When a 600 V switch opens, the blade's tip draws an arc. Steel plates split it, and something must hold them there. Three poles, 3,000 a year.

Datum: on top of the 25 mm wide live copper strap, directly under the blade's axis; +x toward the fixed contact.

1. Four plates, 26 wide, 37 tall and 1.5 thick, stand across the strap at x = 11, 4, −3 and −10. Each has a notch whose floor is 8 above its lower edge.
2. The blade's tip sweeps through the notches, 14 above the strap at its lowest.
3. The fixed contact's mouth is at x = 15.5.
4. A hood closes the chamber at x = −43.5 and vents there. Its opening over the strap is 33 wide and 3.3 high.
5. The strap has an M6 thread at x = −55, outside the hood.
6. Fins on the hood hold the plates down.
7. Arc gas must not reach the strap beneath.

Plates hot from the arc rule out a thermoplastic, so this is BMC, compression moulded with 0.6 degrees of draft. A 3 mm floor covers the strap and runs out through the hood's opening with 0.3 mm above it, to a 6.6 hole for the M6 screw. One screw is enough, because lips 3 mm deep sit astride the strap and keep the chute square.

Two walls, 5.5 thick at the foot, 5.0 at the top and 24 tall, carry the grooves. Each groove bites 2.65 mm into the wall and leaves 2.35 behind it at the top, where it is thinnest. They are 2.2 wide at the top and narrow slightly, so the 1.5 mm plates drop in freely. They end 4 mm above the strap, which puts the notch floors at 12, 2 below the blade's tip.

The walls run on to 1 mm from the hood, so gas is led to the vents and not sideways. The other end stops at x = 15, just short of the fixed contact.

The part in FreeCAD (millimetres):

```python
"""Arc chute. Its floor covers the strap, its walls lead to the hood's vents, and its screw stands outside the hood."""

import math

import FreeCAD as App
import Part
from FreeCAD import Vector

BOLT_HOLE = 6.6
BAR_W = 25
DRAFT = 0.6
CHUTE_FIX = -55
HOOD_H = 46
HOOD_T = 2.5
ARC_X = (11, 4, -3, -10)
ARC_W = 26
ARC_SEAT = 4


def drafted(z0, z1, x0, y0, x1, y1):
    """A moulded block that narrows from z0 to z1."""
    inset = abs(z1 - z0) * math.tan(math.radians(DRAFT))
    low, high = (0, inset) if z1 > z0 else (inset, 0)
    z0, z1 = sorted((z0, z1))
    y0, y1 = sorted((y0, y1))
    # a wedge narrows along y, so it is stood up about the x axis
    wedge = Part.makeWedge(
        x0 + low, z0, -y1 + low, -y1 + high, x0 + high,
        x1 - low, z1, -y0 - low, -y0 - high, x1 - high,
    )
    return wedge.rotated(Vector(0, 0, 0), Vector(1, 0, 0), 90)


x0, x1, half = HOOD_T + 1 - HOOD_H, ARC_X[0] + 4, ARC_W / 2
floor = drafted(0, 3, CHUTE_FIX - 9, -half - 3, x1, half + 3)
sides = []
for s in (-1, 1):
    sides.append(drafted(0, 24, x0, s * (half - 2.5), x1, s * (half + 3)))
    sides.append(drafted(0, -3, x0, s * (BAR_W / 2 + 0.3), x1, s * (half + 3)))  # lips astride the strap
body = floor.multiFuse(sides).removeSplitter()

cuts = [drafted(24, ARC_SEAT, x - 1.1, -half - 0.4, x + 1.1, half + 0.4) for x in ARC_X]
cuts.append(Part.makeCylinder(BOLT_HOLE / 2, 5, Vector(CHUTE_FIX, 0, -1)))
for tool in cuts:
    body = body.cut(tool)

result = body.removeSplitter()
Part.show(result)
```
